In a quiet instrument a string pulls on a thin metal membrane, and this housing leads the sound into a trumpet. Datum: trumpet axis at the housing's front face; x across, y to the rear, z up.

- Membrane: 100 mm disc at y 12, facing the rear, six 2.9 mm tapping screws at radius 45. Its string pulls it rearward with 25 N.
- Trumpet: spigot 24 mm across, 13 long, 18 mm bore, entering from the front to a shoulder at y -20. Outside, it has widened to 38 mm by y -46. An M3 set screw at y -16 must hold it and let it go.
- Hanging points: three 4.2 mm screws from below at (±32, -26) and (0, 34), against spacers ending at z 70.
- Another taut string passes through at x 23, z 52, roughly along y.
- A screwdriver must reach two fan screws above, at (±16, -46).
- One a year.

A bowl, a socket, a hanging shelf and several openings in one piece, made once a year, suit printing in PA12; a mould would never pay.

The membrane sits on a ring 10 mm wide, with 2.3 mm pilot holes in its middle. Behind it the bowl narrows from 80 mm to the trumpet's 18 mm bore. The socket is 24.3 mm across and 13.5 deep, so the spigot slides in and stops on its shoulder. A side boss holds a threaded insert for the set screw, since a thread in nylon would wear with use.

A 6 mm shelf at z 70 carries the hanging screws. The string's 25 N acts 70 mm below it: 1.75 N m, or about 3 MPa across its 100 mm width. A web ties it to the front wall. Two 7 mm holes in the shelf pass the screwdriver once the trumpet, which lies below them, is pulled out, and a 22 x 12 mm window clears the other string.

The skirt is 3 mm thick and the front wall 4. It is printed with the axis upright, then painted.

CAD program (CadQuery, mm):

```python
"""Front horn. About the trumpet's axis y; y = 0 is the front face, the membrane looks to the rear."""

import cadquery as cq

SIDES = (-1, 1)
CLEAR = {3: 3.4, 4: 4.5, 6: 6.6, 8: 9, 10: 11, 12: 13}  # clearance holes by thread
SEATS = [-320 + 62 * n for n in range(8)]
FAN_PITCH = 32
FAN_HOLES = [(sx * FAN_PITCH / 2, sy * FAN_PITCH / 2) for sy in SIDES for sx in SIDES]
HORN_R, HORN_WALL, THROAT_R, COLLAR_R = 66, 3, 9, 16
SPIGOT_R, SPIGOT_L, SPIGOT_PLAY = 12, 13, 0.15
LOCK_Y = -16
LOCK_BOSS_X = 20
LOCK_BOSS_D = 7.6
INSERT_D = 4
INSERT_L = 4
SEAM_W = 1.2
SEAM_H = 0.7
EAR_SIZE = (14, 12)
MEMBRANE_SCREWS = 6
NYLON_PILOT = 2.3
FRONT_HORN = (0, -196, 345)
FRONT_TOP, FRONT_DEPTH, FRONT_SEAT, FRONT_COLLAR, SHELF_T, SHELF_L = 70, 28, 12, 20, 6, 66
FRONT_MEMBRANE_D, FRONT_SCREW_R = 100, 45
FRONT_CORNER, FRONT_WALL_T, SHELF_W = 16, 4, 100
FRONT_EARS, FRONT_BOSSES, STRING_WINDOW = [(s * 58, 4) for s in SIDES], [(s * 53, 54) for s in SIDES], (29, 52)
FRONT_HANGERS = [(-32, -26), (32, -26), (0, 34)]
SHELF_ACCESS_D = 7  # lets the driver through to the two fan screws above


def across_y(y):
    """The plane at y on which a sketch's points are (x, z); it looks toward -y."""
    return cq.Workplane("XZ", origin=(0, y, 0))


def shield(y, radius, top, corner):
    """A half round below, a square with rounded corners above."""
    return (
        across_y(y)
        .moveTo(-radius, 0)
        .threePointArc((0, -radius), (radius, 0))
        .lineTo(radius, top - corner)
        .tangentArcPoint((-corner, corner))
        .lineTo(corner - radius, top)
        .tangentArcPoint((-corner, -corner))
        .close()
    )


seat_r, socket = FRONT_MEMBRANE_D / 2, SPIGOT_R + SPIGOT_PLAY
shelf_top = cq.Workplane("XY", origin=(0, 0, FRONT_TOP))

horn = shield(0, HORN_R, FRONT_TOP, FRONT_CORNER).extrude(-FRONT_DEPTH).faces("<Y").edges().fillet(2.5)
room = shield(FRONT_DEPTH, HORN_R - HORN_WALL, FRONT_TOP - SHELF_T, FRONT_CORNER - HORN_WALL)
horn = horn.cut(room.extrude(FRONT_DEPTH - FRONT_WALL_T))

# dome and collar
dome = (
    cq.Workplane("XY")
    .moveTo(0, -FRONT_COLLAR)
    .lineTo(COLLAR_R, -FRONT_COLLAR)
    .lineTo(COLLAR_R, -14)
    .threePointArc((35, -9), (seat_r, 0))
    .lineTo(seat_r, FRONT_SEAT)
    .lineTo(0, FRONT_SEAT)
    .close()
    .revolve(360, (0, 0, 0), (0, 1, 0))
)
# seam across the dome
seam = (
    cq.Workplane("XY")
    .moveTo(COLLAR_R - 1, 1)
    .lineTo(COLLAR_R - 1, -14 - SEAM_H)
    .threePointArc((35, -9 - SEAM_H), (seat_r + 2 * SEAM_H, 0))
    .lineTo(seat_r + 2 * SEAM_H, 1)
    .close()
    .extrude(SEAM_W / 2, both=True)
)
lock_boss = cq.Workplane("YZ").center(LOCK_Y, 0).circle(LOCK_BOSS_D / 2).extrude(-LOCK_BOSS_X)
horn = horn.union(dome).union(seam).union(seam.mirror("YZ")).union(lock_boss)

half = [(10, -SHELF_L), (SHELF_W / 2, -6), (SHELF_W / 2, HORN_WALL)]
shelf = [(-x, y) for x, y in reversed(half)] + half
horn = horn.union(shelf_top.polyline(shelf).close().extrude(-SHELF_T))
horn = horn.union(shelf_top.center(0, FRONT_DEPTH + 5).rect(20, 16).extrude(-SHELF_T))
rib = (
    cq.Workplane("YZ")
    .polyline([(1, 36), (1, FRONT_TOP - 1), (-50, FRONT_TOP - 1), (-50, FRONT_TOP - SHELF_T), (-8, 36)])
    .close()
    .extrude(2, both=True)
)
ears = across_y(2).pushPoints(FRONT_EARS).rect(*EAR_SIZE).extrude(6).edges("|Y").fillet(2.5)
bosses = across_y(2).pushPoints(FRONT_BOSSES).circle(11 / 2).extrude(5)
horn = horn.union(rib).union(ears).union(bosses)
horn = horn.cut(across_y(5).pushPoints(FRONT_EARS).circle(4 / 2).extrude(10))

throat = SPIGOT_L + 0.5 - FRONT_COLLAR
bore = (
    cq.Workplane("XY")
    .polyline([(0, FRONT_SEAT), (seat_r - 10, FRONT_SEAT), (seat_r - 11, 2), (THROAT_R, -6), (THROAT_R, throat),
               (socket, throat), (socket, -FRONT_COLLAR), (0, -FRONT_COLLAR)])
    .close()
    .revolve(360, (0, 0, 0), (0, 1, 0))
)
horn = horn.cut(bore)
horn = horn.cut(
    across_y(FRONT_SEAT).polarArray(FRONT_SCREW_R, 0, 360, MEMBRANE_SCREWS).circle(NYLON_PILOT / 2).extrude(10.5)
)
# window for the other string, which passes through
horn = horn.cut(across_y(FRONT_WALL_T + 0.5).center(*STRING_WINDOW).slot2D(22, 12).extrude(12))

horn = horn.cut(shelf_top.pushPoints(FRONT_HANGERS).circle(CLEAR[4] / 2).extrude(-SHELF_T))
fan_screws = [(x, SEATS[1] + y - FRONT_HORN[1]) for x, y in FAN_HOLES if y > 0]
horn = horn.cut(shelf_top.pushPoints(fan_screws).circle(SHELF_ACCESS_D / 2).extrude(-SHELF_T))

horn = horn.cut(cq.Workplane("YZ").center(LOCK_Y, 0).circle(CLEAR[3] / 2).extrude(-LOCK_BOSS_X))
horn = horn.cut(
    cq.Workplane("YZ", origin=(-LOCK_BOSS_X, 0, 0)).center(LOCK_Y, 0).circle(INSERT_D / 2).extrude(INSERT_L)
)

result = horn
```
